- Holds one half of a cable plug pair in front of a robot joint's output flange, so that the pair turns with the flange and doesn't swing on its wires.
- Datum: the flat front of a cable sleeve, 31 mm across, with a wire opening in its middle. Two M2 screws on a 26 mm circle, at 90° and 270°, go through that sleeve into the flange and can be longer for this part.
- The plug is a 2 x 5 panel housing with snap ears. It needs a cut-out of 16.4 x 7.4 mm and faces away from the joint.
- A bundle of up to nine wires, at most 4.2 mm thick, comes out of the middle and must bend into the plug's back.
- Screw heads round the sleeve leave 39 mm free. The lead turns away into the next link 50 mm from the datum.
- Plugging force by hand only. 600 a year.

A small bridge with openings in two directions would need a mould with slides, which 600 a year don't pay for. It is printed in PA12 powder, which is tough enough for the snap ears and needs no supports.

A 2 mm round foot, 31 mm across like the sleeve, takes the two screws. They lie outside the bridge, so a key reaches them straight from the front. An 8.4 mm hole in the middle passes the wires with room to spare.

Two legs, each 3 mm thick, carry a 2 mm panel with the plug's cut-out. The panel's face stands 24 mm from the datum. That leaves 20 mm inside for the housing's back and the bend of the wires, and 26 mm in front for the mating half. Both long sides are open, so fingers can guide the housing into its window.

The part in build123d (millimetres):

```python
"""Plug holder. A bridge on the cable sleeve of J1 and J3. The bore lead's housing snaps into its window by its panel ears, so the plug pair turns with the flange. Here z = 0 is the sleeve's front, and the bridge stands out from it toward -z."""

import math
from collections import namedtuple
from types import SimpleNamespace
from build123d import *

RATIO, EFFICIENCY = 100, 0.72
CLEAR = {2: 2.4, 2.5: 2.9, 3: 3.4, 4: 4.5, 5: 5.5, 6: 6.6, 8: 9, 10: 11}


def nonius(reader, pairs, pole, rows, d):
    """An encoder ring. The reader's pole width and the spacing of its two Hall rows fix both tracks, and the reader lies midway over them."""
    master = pairs * pole / math.pi
    return SimpleNamespace(reader=reader, pairs=pairs, pole=pole, d=d, read_radius=master - rows / 2)


def cartridge(**sizes):
    """A joint's drive line. Its z runs from the housing's front face toward the cover; the stations follow from the widths."""
    j = SimpleNamespace(**sizes)
    j.rated = int(j.motor_torque * RATIO * EFFICIENCY)
    j.race_foot = j.front_wall + 0.5
    j.tie_seat = j.front_wall + j.tie_m + 0.5
    j.cup_top = j.cup_foot + j.cup_length
    j.nose = j.cup_top + 0.5
    j.gear_top = j.nose + 1
    j.gear_foot = j.gear_top - j.gear_width
    j.wave_foot = j.cup_top - j.wave_width
    j.shaft_foot = j.cup_top - WAVE_RECESS
    j.spring = j.nose + SEAL_WIDTH + 1
    j.bearing_foot = j.spring + SPRING_HEIGHT
    j.bearing_top = j.bearing_foot + BEARING_WIDTH
    j.collar_top = j.bearing_top + j.end_winding
    j.stator_foot = j.bearing_top - j.winding_well
    j.stator_top = j.stator_foot + j.stator_length
    j.plate_foot = j.stator_top + 0.5
    j.support_top = j.plate_foot + PLATE_PILOT
    j.plate_top = j.plate_foot + PLATE_THICKNESS
    j.rear_foot = j.plate_top - BEARING_WIDTH
    j.control = j.plate_top + j.post_length
    j.drive = j.control + BOARD + BOARD_GAP
    j.track = j.control - READ_GAP
    j.tube_top = j.track - 2
    j.shaft_top = j.track - 2.5
    j.nut_top = j.shaft_top - MOTOR_RING_SEAT
    j.hub_top = j.nut_top - NUT_HEIGHT
    j.nut_thread = j.journal - 2
    j.ring_pilot = j.journal - 3
    j.tail_foot = j.tube_top - OUTPUT_RING_SEAT - RUN_OUT - BEARING_WIDTH
    j.flange_face = -j.gap - j.flange_thickness
    return j


BEARING_WIDTH = 4  # series 67
SEAL_WIDTH = 4
SLEEVE_M = 2
HOLDER_HEIGHT, HOLDER_WALL, HOLDER_WINDOW = 24, 2, (16.4, 7.4)  # the window is the panel cut-out of a Micro-Fit 3.0 housing, 2 x 5
PLATE_THICKNESS, PLATE_PILOT = 5, 1.5
SPRING_HEIGHT = 1
MOTOR_RING_SEAT, OUTPUT_RING_SEAT, RUN_OUT = 3, 5, 1.5
NUT_HEIGHT = 3
WAVE_RECESS = 1.5
BOARD = 1.6
BOARD_GAP = 5
READ_GAP = 1.5  # a reader 1 high, and 0.5 of air
LARGE = cartridge(
    name="Large", size=25, motor_torque=1.7, peak=160, seat=85, gap=3, front_wall=5,
    flange="Large output flange", spigot=86, lap=10.5, rim_m=4, rim_count=16, flange_thickness=6, flange_well=62, hub=20, hub_length=16, tube=17, cable_bore=13, sleeve_circle=26,
    race=55, lip_seal=63, rollers=58, roller=6, static_kn=18, ring_top=18, fix_m=4, fix_count=16, fix_circle=75, fix_length=12, guide=(5, 50),
    out_m=4, out_count=12, out_circle=46, out_length=12, out_pin=(4, 12), out_pin_angles=(15, 135, 285), tie_m=4, tie_length=45,
    cup=62.4, cup_foot=16, cup_length=31.5, boss=40, boss_thickness=3, cup_m=6, cup_count=8, cup_circle=30, cup_screw=10,
    gear_pilot=67, gear_width=10, wave_width=10, wave_m=3, wave_circle=24, wave_length=12,
    journal=30, bearing=37, tail=23, magnet_bore=32, stator=76, stator_bore=55, stator_length=30, end_winding=3.5, winding_well=3, shrink=0.08,
    small_m=2.5, brake=62, brake_length=12, brake_m=3, brake_circle=55, brake_screw=12, motor_ring=nonius("iC-MU", pairs=64, pole=1.28, rows=3.6, d=56),
    post_length=17, post_stud=4, post_circle=70, post_flats=4.5, board=84, board_hole=18, bundle=4.2, lead_radius=34.5, lead_slot=15, plug_slot=18, riser=36,
    stacker_at=(22, -9), pegs=(3, 4.7, 7.7), coil_lead=9, socket_angles=(135, 270, 40, -30, 0), socket_reach=(20, 21, 21, 11, 11))
BAND = 1  # the flat rings' thickness
UP = (Align.CENTER, Align.CENTER, Align.MIN)
DOWN = (Align.CENTER, Align.CENTER, Align.MAX)


def frame(origin, z, x):
    return Plane(origin, x_dir=x, z_dir=z).location


def half_section(*corners):
    """The sketch of a turned piece from its corners (diameter, z); a third number chamfers that corner."""
    plain = [Vector(c[0] / 2, c[1]) for c in corners]
    points = []
    for k, corner in enumerate(corners):
        neighbours = (plain[k - 1], plain[(k + 1) % len(plain)])
        points += [plain[k] + (n - plain[k]).normalized() * corner[2] for n in neighbours] if len(corner) > 2 else [plain[k]]
    with BuildSketch(Plane.XZ) as sketch:
        Polygon(*points, align=None)
    return sketch.sketch


def spread(count, start=0):
    return [start + 360 * k / count for k in range(count)]


def on_face(circle, angles, z, out=1):
    """Places on a bolt circle; each one's z points out of the face."""
    return [Rot(0, 0, a) * frame((circle / 2, 0, z), (0, 0, out), (1, 0, 0)) for a in angles]


Holes = namedtuple("Holes", "name places d depth through pitch sink reamed flat", defaults=(True, 0, 0, False, False))


def clearance(name, places, m, depth, sink=0):
    return Holes(name, places, CLEAR[m], depth, sink=sink)


def drill(*patterns):
    """Cuts hole patterns in the part being built. A blind thread's core hole goes two pitches deeper."""
    for h in patterns:
        air = BAND if h.sink else 0.1
        mouth = [(h.sink + 2 * air, air), (h.d, (h.d - h.sink) / 2)] if h.sink else [(h.d, air)]
        core = [(h.d - h.pitch, -h.depth), (h.d - h.pitch, -h.depth - 2 * h.pitch)] if h.pitch and not h.through else []
        wall = [*mouth, (h.d, -h.depth), *core]
        hole = Solid.revolve(half_section((0, air), *wall, (0, wall[-1][1])).face(), 360, Axis.Z)
        with Locations(*h.places):
            add(hole, mode=Mode.SUBTRACT)


def sleeve_places(j, z):
    return on_face(j.sleeve_circle, spread(2, 90), z, -1)


def sleeve_rim(j):
    return j.sleeve_circle + 5


length, width = HOLDER_WINDOW
with BuildPart() as holder:
    Cylinder(sleeve_rim(LARGE) / 2, HOLDER_WALL, align=DOWN)
    with BuildSketch():
        RectangleRounded(length + 10, width + 6, 1)
    extrude(amount=-HOLDER_HEIGHT)
    with BuildSketch(Plane.XZ):
        with Locations((0, -HOLDER_HEIGHT / 2)):
            RectangleRounded(length + 4, HOLDER_HEIGHT - 2 * HOLDER_WALL, 1)
    extrude(amount=width, both=True, mode=Mode.SUBTRACT)
    with Locations((0, 0, -HOLDER_HEIGHT)):
        Box(length, width, HOLDER_WALL, align=UP, mode=Mode.SUBTRACT)
    Cylinder(LARGE.bundle, HOLDER_WALL, align=DOWN, mode=Mode.SUBTRACT)
    drill(clearance("screw holes", sleeve_places(LARGE, -HOLDER_WALL), SLEEVE_M, HOLDER_WALL))

result = holder.part
```
